Formed ABS side panels, 3 mm thick, clad a robot's cabinet. Each is held at its top and bottom edges by hidden screws, and this part gives those screws something to hold.

Datum: cabinet centre; x forward, y outward.
- M4 screws come through a 3 mm deck at x ±65, y 194, and reach 7 mm beyond it.
- The panel's inner face is at y 205 at x 0 and curves in by less than 1 mm at x ±85.
- The panel's top and bottom edges stop 5 mm short of the decks.
- The cabin wall's outer face is at y 183.5.
- A cable notch ends at x −88; a cabin upright begins at x 120.
- A 100 N hand pull on a panel is shared by four screws.
- Panels come off for service, so the threads must last.
- The same piece should serve top and bottom, left and right. Four a robot, 1,600 a year.

A 3 mm panel cannot hold a thread, and a screw from outside would show. A block bonded inside solves both. I choose ABS because it bonds well to the panel and moves with it in warmth. It is routed from 15 mm sheet, which needs no mould. A laser would melt and char ABS this thick, and give off poisonous fumes.

The outer edge follows the panel's curve with 0.15 mm left for glue. The rib is 170 mm long. It stands on the deck, and the panel's edge stops 5 mm short of that, so 10 mm of its 15 mm is bonded: 170 × 10 = 1,700 mm² of glue carries half of the 100 N, or 0.03 N/mm².

It ends at x ±85, 3 mm short of the cable notch. Being the same above and below its middle plane, it can be turned over to serve all four places.

Two 5 mm holes take heat-set brass inserts, which survive repeated unscrewing better than threads in plastic. The inner edge at y 184 clears the cabin wall by 0.5 mm.

The model, in build123d:

```python
"""Panel rib."""

import math
from build123d import *

NOSE = 255
WALL = 3
CORNER_HALF = 205
CABIN_HALF = 208
CORNERS = {1: (157.5, 100), -1: (175, 80)}  # front and rear: x of the centre, radius
BLOCK_T = 15
RIB_HALF = 85
RIB_Y = 184
RIB_SCREW = (65, 194)
INSERT_HOLE = 5
BOND = 0.15


def pair(x, y):
    return [(x, y), (x, -y)]


def four(x, y):
    return pair(x, y) + pair(-x, y)


def end_edges(way, half, inset, draft=0):
    """The front or rear half of the plan: a crowned side, a corner and a flat end, mirrored about the centre line."""
    x, radius = CORNERS[way]
    y, radius, top, lean = CORNER_HALF - radius, radius - inset, half - inset, math.radians(draft)
    run, rise = x * math.cos(lean) + (top - y) * math.sin(lean), (top - y) * math.cos(lean) - x * math.sin(lean)
    first, last = lean + 2 * math.atan((rise - radius) / run), math.asin(min((NOSE - inset - x) / radius, 1))
    a, b, c = (Vector(way * (x + radius * math.sin(turn)), y + radius * math.cos(turn)) for turn in (first, (first + last) / 2, last))
    left = [Edge.make_tangent_arc((0, top), (way * math.cos(lean), -math.sin(lean)), a), Edge.make_three_point_arc(a, b, c)]
    return [*left, Edge.make_line(c, (c.X, -c.Y)), *(edge.mirror(Plane.XZ) for edge in left[::-1])]


def plan(half, inset, z=0, draft=0):
    """The whole plan of the skin at that half width, inset all round, lying at z."""
    face = Face(Wire(end_edges(1, half, inset, draft) + end_edges(-1, half, inset, draft)))
    return Pos(Z=z) * (face if face.normal_at().Z > 0 else -face)


def holes(d, points):
    """Round holes in the sketch that is being drawn."""
    with Locations(*points):
        Circle(d / 2, mode=Mode.SUBTRACT)


with BuildPart() as rib:
    with BuildSketch():
        with Locations((0, RIB_Y)):
            Rectangle(2 * RIB_HALF, 40, align=(Align.CENTER, Align.MIN))
        add(plan(CABIN_HALF, WALL + BOND), mode=Mode.INTERSECT)
        holes(INSERT_HOLE, four(*RIB_SCREW)[::2])
    extrude(amount=BLOCK_T / 2, both=True)

result = rib.part
```
